Design the moving plate that throws a 200 g parachute bag out of its tub. The tub is 91.6 x 87.6 mm inside with 6.8 mm corners, and 94 mm long outside. Heights count from its inner floor. A coil spring, 50 mm outside and of 1.6 mm wire, stands on the floor's centre and is 17 mm high when loaded. It pushes with 13 N at first and 2.7 N after the full 62 mm of travel. In the middle of each end wall is an upright slot, 3.6 mm wide, for a 3 x 6 mm steel pin that limits the travel; the pin's centre rests 11.7 mm up. Four M3 screws with 5.7 mm heads in the floor, 74 x 56 mm apart, must stay within reach of a driver. Sixty a year are needed.

With only 13 N to spend, the plate must be light and must not jam. It is a 1.2 mm tray in sintered PA12, open below, 90.8 x 86.8 mm with a 10 mm skirt, so it has 0.4 mm of play all round. Its diagonal is √(90.8² + 10²) = 91.3 mm, less than the tub's 91.6, so it can tip under an uneven bag without wedging.

A ring of 46 mm under the plate centres the spring, whose inside is 46.8 mm. At each end a 6 mm boss backs the steel pin, which is glued in 4.4 mm deep and reaches out through the tub's slot. Four 7 mm holes let the screw heads and the driver through, so the tub can be taken out with the plate in place. Printing makes skirt, ring and bosses in one piece.

CAD program (FreeCAD, mm):

```python
"""Ejector, at rest in its tub, whose inner floor is at z = -63.8 and centred on x = -408, y = 0."""

import FreeCAD as App
import Part
from FreeCAD import Vector

SHELF_Z = -65
SHELF_SCREWS = [(x, y) for x in (-371, -445) for y in (-28, 28)]  # the four screws in the tub's floor
TUB_X, TUB_HALF, TUB_WALL, TUB_CORNER = (-361, -455), 45, 1.2, 8
EJECTOR_SKIRT = 10
EJECTOR_PLAY = 0.4
EJECTOR_PIN = (3, 6)
SPRING = (50, 1.6, 17)  # its spring: outside and wire diameter, fitted length


def peg(pin, d, z0, z1):
    origin, axis = pin
    return Part.makeCylinder(d / 2, z1 - z0, origin + axis * z0, axis)


TUB = Vector(sum(TUB_X) / 2, 0, SHELF_Z)
TUB_SIZE = (TUB_X[0] - TUB_X[1], 2 * TUB_HALF)
EJECTOR = TUB + Vector(0, 0, TUB_WALL + SPRING[2] + TUB_WALL)  # its top
EJECTOR_PINS = [(Vector(x, 0, EJECTOR.z - EJECTOR_SKIRT + 3.5), Vector(way, 0, 0)) for x, way in zip(TUB_X, (1, -1))]


def spring_spigot():
    d = SPRING[0] - 2 * SPRING[1] - 0.8
    return tube(d, d - 2 * TUB_WALL, 5)


def tube(outer, inner, length):
    return Part.makeCylinder(outer / 2, length).cut(Part.makeCylinder(inner / 2, length))


def rounded_block(inset, height):
    """The tub's outline, drawn in by inset, from z = 0 up."""
    length, width = (v - 2 * inset for v in TUB_SIZE)
    block = Part.makeBox(length, width, height, Vector(-length / 2, -width / 2, 0))
    corners = [e for e in block.Edges if e.BoundBox.ZLength > height / 2]
    return block.makeFillet(TUB_CORNER - inset, corners)


inset = TUB_WALL + EJECTOR_PLAY
plate = rounded_block(inset, EJECTOR_SKIRT)
plate = plate.cut(rounded_block(inset + TUB_WALL, EJECTOR_SKIRT - TUB_WALL))
plate.translate(EJECTOR - Vector(0, 0, EJECTOR_SKIRT))

spigot = spring_spigot().translated(EJECTOR - Vector(0, 0, 5))
bosses = [peg(pin, 6, -EJECTOR_PIN[1] - 1, -inset - 0.5) for pin in EJECTOR_PINS]
plate = plate.multiFuse([spigot] + bosses).removeSplitter()

holes = [peg(pin, EJECTOR_PIN[0] + 0.1, -EJECTOR_PIN[1], 0) for pin in EJECTOR_PINS]
for x, y in SHELF_SCREWS:  # the tub's screws are worked through these
    holes.append(Part.makeCylinder(3.5, 3, Vector(x, y, EJECTOR.z - 3)))
plate = plate.cut(holes)

result = plate
Part.show(result)
```
